Four battery packs stand on a flat ring-shaped tray in a glass sphere, and must not slide when the instrument is knocked. Design the piece on the tray that locates them. Each pack is 76 mm (radially) by 131 mm, 72 mm tall and 1.45 kg, centred 123 mm from the axis at 45°, 135°, 225° and 315°. A 20 mm strap goes round the middle of each, through the tray, and holds it down. At 0°, 90°, 180° and 270°, hexagon posts of 10 mm across flats stand on the tray at 142 mm radius, and M5 screws pass down into it at 164 mm. A sensor fills the centre out to 82 mm, and the glass leaves 183 mm of radius. Allow 5 g sideways. We build 50 instruments a year.

At 5 g a pack pushes sideways with 71 N, which a low edge can hold. The frame is a 6 mm ABS sheet, routed and cemented on the tray, so the packs need no brackets and touch no metal. A laser would melt the edges of ABS and give off poisonous fumes, hydrogen cyanide among them. A 2 mm cutter leaves 1 mm radii in the pockets' corners, which are drawn sharp; a centred pack with square corners still clears them by 0.3 mm.

Each pocket is 77 by 132 mm, 0.5 mm clear on every side. The frame runs from 92 to 178 mm radius, 10 mm clear of the sensor. The pockets' inner edges lie at 84.5 mm, so they break through the frame's inner edge, and would leave knife-thin points there. A 90 mm mouth cuts those off and keeps a lip at each inner corner.

Slots 22 mm wide let the straps down past the pack's ends. The posts pass through 12.5 mm holes, since they measure 11.5 mm over their corners, and the screws through 6.6 mm ones.

CAD program (build123d, mm):

```python
"""Pack frame. Cemented on the tray; each pack stands in a pocket of it."""

from math import cos, radians, sin
from build123d import *

CLEAR = {3: 3.4, 4: 4.5, 5: 5.5, 6: 6.6, 8: 9, 10: 11, 12: 13}  # clearance holes, ISO 273
TRAY_R = 178
HOLD_DOWN_R = 164
TRAY_T = 6
TRAY_IN = 92
POST_R = 142
POST_AZIMUTH = (0, 90, 180, 270)
PACK, PACK_R, PACK_AZIMUTH = (76, 131, 72), 123, (45, 135, 225, 315)
POCKET_PLAY, POCKET_MOUTH, POST_HOLE = 0.5, 90, 12.5
BELT_SLOT = (22, 5)


def polar(r, azimuth, z=0):
    return (r * cos(radians(azimuth)), r * sin(radians(azimuth)), z)


POSTS = [polar(POST_R, azimuth)[:2] for azimuth in POST_AZIMUTH]
HOLD_DOWNS = [polar(HOLD_DOWN_R, azimuth)[:2] for azimuth in POST_AZIMUTH]
PACK_PLACES = [Rot(0, 0, azimuth) * Pos(PACK_R, 0) for azimuth in PACK_AZIMUTH]

with BuildPart() as frame:
    with BuildSketch():
        Circle(TRAY_R)
        Circle(TRAY_IN, mode=Mode.SUBTRACT)
        with Locations(*POSTS):
            Circle(POST_HOLE / 2, mode=Mode.SUBTRACT)
        with Locations(*HOLD_DOWNS):
            Circle(CLEAR[6] / 2, mode=Mode.SUBTRACT)
        with Locations(*PACK_PLACES):
            Rectangle(PACK[0] + 2 * POCKET_PLAY, PACK[1] + 2 * POCKET_PLAY, mode=Mode.SUBTRACT)
            Rectangle(BELT_SLOT[0], PACK[1] + 2 * BELT_SLOT[1], mode=Mode.SUBTRACT)
            Rectangle(PACK[0], POCKET_MOUTH, align=(Align.MAX, Align.CENTER), mode=Mode.SUBTRACT)
    extrude(amount=TRAY_T)

result = frame.part
```
